- Ties the two arms of a scissor frame together at one end and keeps the frame square.
- The arms are 44.45 mm deep, with inner faces 294.6 mm apart. Datum: the shaft axis through both arms, at mid-depth.
- A 25.4 mm shaft runs along that axis from arm to arm. At one end of the frame it is pushed through after welding and painting.
- Racking: a 200 N side pull acts over the frame's 1.4 m length. Four joints share it, so each end of this part sees 200 × 1.4 / 4 = 70 N m.
- Stay within the depth of the arms.
- Humid greenhouse; used at both ends of the frame, 600 a year.

A shaft already lies where the tie is wanted, so the tie goes round it. That makes it a tube, sawn square to 294.6 mm and welded between the arms.

From inch stock I take 31.75 mm with a 2.8 mm wall. The bore is 26.15 mm, which leaves 0.75 mm for the shaft to slide through after welding. That is 0.375 mm a side, and the seam inside plain welded tube can stand higher, so it must be drawn tube with a smooth bore. The outside stays well within the arm's 44.45 mm and leaves room for a weld all round.

Racking gives 70,000 / 1,696 = 41 MPa in the tube, so S235 is enough. Its ends also set the distance between the arms, so the saw stop decides the frame's width. It needs no holes or machining, and one length serves both ends.

The model, in CadQuery:

```python
"""Cross tube."""

import cadquery as cq

ARM_W = 25.4
INNER_X = 160
CROSS_TUBE_D = 31.75
CROSS_TUBE_WALL = 2.8
INSIDE_X = INNER_X - ARM_W / 2

d = CROSS_TUBE_D
length = 2 * INSIDE_X
wall = CROSS_TUBE_WALL

result = (
    cq.Workplane("XY")
    .circle(d / 2)
    .circle(d / 2 - wall)
    .extrude(length / 2, both=True)
)
```
